- Seat for a battery that is lowered by hand, half blind, through a hatch. Pack: 340 x 240, 15 kg; its foot tapers in by 5 over the lowest 15.
- Datum: the pack's centre; x across, y to the rear.
- Rear support: an 8 mm wall, front face at y = 127.5, with slots 40 wide and 8 high at x = ±149.
- Front support: the top edge of a wall at y = -129.5, level with the slots' lower edges, with M4 threads at x = ±149.
- These walls are welded and may be 3 mm off.
- A plug seats underneath at (0, -90.5). Its nose, 40 x 20, stands up into the pack; M4 screws from above, 30 each side, hold it.
- Fuses below, centred at (95, 57.5) and about 100 long, are changed with the pack out.
- 200 a year.

Walls that may be 3 mm off rule out a tray fitted tightly between them. This one lies on four tongues, each 34 wide: two slip into the rear wall's slots, and two are screwed down at the front through slots with 3 mm of play each way. It is put in from above and held by two screws.

For a half-blind drop the sides guide the pack. They are 36 high and lean outward by 6, and the pack's tapered foot finds its way between them. The end flanges stand upright, 1.5 mm off the pack, to bring it true onto the plug. The plug's screws are countersunk, so that nothing catches the foot.

A window of 96 x 102 opens onto the fuses. Galvanised sheet of 3 mm carries 15 kg easily, takes the countersinks and needs no paint. It is laser-cut, drilled and bent up on four sides.

CAD program (FreeCAD, mm):

```python
"""Battery tray. Its sides lean outward and the plug's screws lie flush, so that a pack that has passed the hatch finds its seat.

It is drawn about the pack's centre, with its underside on z = 0. BULKHEAD_Y, AXLE_Y, PLUG_Y and FUSE_AT are counted from the vehicle's middle, 171.5 behind that centre.
"""

import math

import FreeCAD as App
import Part
from FreeCAD import Vector

CLEAR = {3: 3.4, 4: 4.5, 5: 5.5, 6: 6.6, 8: 9, 10: 11, 12: 13.5}  # ISO 273 medium
SINK = 2.24  # head of an ISO 10642 screw over its thread
MEMBER_W = 80
WALL_T = 8
BULKHEAD_Y = -36
AXLE_Y = 345
TRAY_T = 3
TRAY_H = 36
TRAY_FLARE = 6
TRAY_X, TRAY_L, TRAY_GAP = 173, 249, 3  # the tray ends a gap short of the rear wall, and its slots let it move as far each way
TONGUE_X = 149
TONGUE_W = 34
TONGUE_L = 14
TONGUE_RELIEF = 4
TRAY_WALL_Y = MEMBER_W / 2 - AXLE_Y + WALL_T
BATTERY_Y = BULKHEAD_Y - WALL_T - TRAY_GAP - TRAY_L / 2
PLUG_Y = -262
PLUG_NOSE = (40, 20, 16)
PLUG_SCREW_X = 30
PLUG_ROOM = (PLUG_NOSE[0] + 1, PLUG_NOSE[1] + 1)
FUSE_AT = (95, -114)
FUSE_WINDOW = (96, 102)
SIDES = (1, -1)


def outline(*corners):
    """A face through corners (x, y) or (x, y, radius)."""
    points = [Vector(corner[0], corner[1], 0) for corner in corners]
    starts, ends, arcs = [], [], []
    for i, (corner, point) in enumerate(zip(corners, points)):
        if len(corner) == 2:
            starts.append(point)
            ends.append(point)
            arcs.append(None)
            continue
        radius = corner[2]
        back = (points[i - 1] - point).normalize()
        ahead = (points[(i + 1) % len(points)] - point).normalize()
        half = back.getAngle(ahead) / 2
        start = point + back * (radius / math.tan(half))
        end = point + ahead * (radius / math.tan(half))
        middle = point + (back + ahead).normalize() * (radius / math.sin(half) - radius)
        starts.append(start)
        ends.append(end)
        arcs.append(Part.Arc(start, middle, end).toShape())
    edges = []
    for i, arc in enumerate(arcs):
        if arc:
            edges.append(arc)
        edges.append(Part.LineSegment(ends[i], starts[(i + 1) % len(starts)]).toShape())
    return Part.Face(Part.Wire(edges))


def rounded_rectangle(x, y, length, width, radius):
    """A face centred on (x, y)."""
    a, b = length / 2, width / 2
    return outline((x - a, y - b, radius), (x + a, y - b, radius), (x + a, y + b, radius), (x - a, y + b, radius))


def slot(x, y, travel, width):
    """A face centred on (x, y), with its length along y."""
    r, h = width / 2, travel / 2
    return Part.Face(Part.Wire([
        Part.LineSegment(Vector(x + r, y - h, 0), Vector(x + r, y + h, 0)).toShape(),
        Part.Arc(Vector(x + r, y + h, 0), Vector(x, y + h + r, 0), Vector(x - r, y + h, 0)).toShape(),
        Part.LineSegment(Vector(x - r, y + h, 0), Vector(x - r, y - h, 0)).toShape(),
        Part.Arc(Vector(x - r, y - h, 0), Vector(x, y - h - r, 0), Vector(x + r, y - h, 0)).toShape(),
    ]))


def bent_section(points, thickness, radius):
    """The section of a bent sheet whose one face runs through the points; the metal lies to their left."""
    points = [Vector(x, y, 0) for x, y in points]
    ways = [(b - a).normalize() for a, b in zip(points, points[1:])]
    near, far = [], []
    for point, before, after in zip(points, [ways[0], *ways], [*ways, ways[-1]]):
        shift = Vector(-before.y - after.y, before.x + after.x, 0) * (thickness / (1 + before.dot(after)))
        turn = before.cross(after).z
        radii = [(), ()] if abs(turn) < 1e-9 else [(radius + thickness,), (radius,)][:: 1 if turn > 0 else -1]
        near.append((point.x, point.y, *radii[0]))
        far.append((point.x + shift.x, point.y + shift.y, *radii[1]))
    return outline(*near, *reversed(far))


def tray_screws():
    """Those in the tray's front tongues, and the plug's, (x, y) in the tray's own place."""
    return [(side * TONGUE_X, TRAY_WALL_Y - WALL_T / 2 - BATTERY_Y) for side in SIDES], [(side * PLUG_SCREW_X, PLUG_Y - BATTERY_Y) for side in SIDES]


y, edge, (slots, plug_screws) = TRAY_L / 2, 2 * TRAY_T + 1, tray_screws()
up = Vector(0, 0, TRAY_T)

section = bent_section([(-TRAY_X - TRAY_FLARE, TRAY_H), (-TRAY_X, 0), (TRAY_X, 0), (TRAY_X + TRAY_FLARE, TRAY_H)], TRAY_T, TRAY_T)
section.Placement = App.Placement(Vector(0, edge - y, 0), App.Rotation(Vector(1, 0, 0), 90))
sides = section.extrude(Vector(0, 2 * (y - edge), 0))

half_width = TONGUE_X - TONGUE_W / 2 - TONGUE_RELIEF
section = bent_section([(-y, TRAY_H), (-y, 0), (y, 0), (y, TRAY_H)], TRAY_T, TRAY_T)
section.Placement = App.Placement(Vector(-half_width, 0, 0), App.Rotation(Vector(0, 0, 1), 90) * App.Rotation(Vector(1, 0, 0), 90))
ends = section.extrude(Vector(2 * half_width, 0, 0))

tongues = [rounded_rectangle(side * TONGUE_X, 0, TONGUE_W, TRAY_L + 2 * TONGUE_L, 4).extrude(up) for side in SIDES]
tray = sides.multiFuse([ends, *tongues]).removeSplitter()

openings = [slot(sx, sy, 2 * TRAY_GAP, CLEAR[4]).extrude(up) for sx, sy in slots]
openings.append(Part.makeBox(*PLUG_ROOM, TRAY_T, Vector(-PLUG_ROOM[0] / 2, PLUG_Y - BATTERY_Y - PLUG_ROOM[1] / 2, 0)))
openings.append(rounded_rectangle(FUSE_AT[0], FUSE_AT[1] - BATTERY_Y, *FUSE_WINDOW, 8).extrude(up))
for opening in openings:
    tray = tray.cut(opening)

sink_depth = SINK * 2 - CLEAR[4] / 2
for sx, sy in plug_screws:
    tray = tray.cut(Part.makeCylinder(CLEAR[4] / 2, TRAY_T, Vector(sx, sy, 0)))
    tray = tray.cut(Part.makeCone(CLEAR[4] / 2, SINK * 2, sink_depth, Vector(sx, sy, TRAY_T - sink_depth)))

result = tray.removeSplitter()
Part.show(result)
```
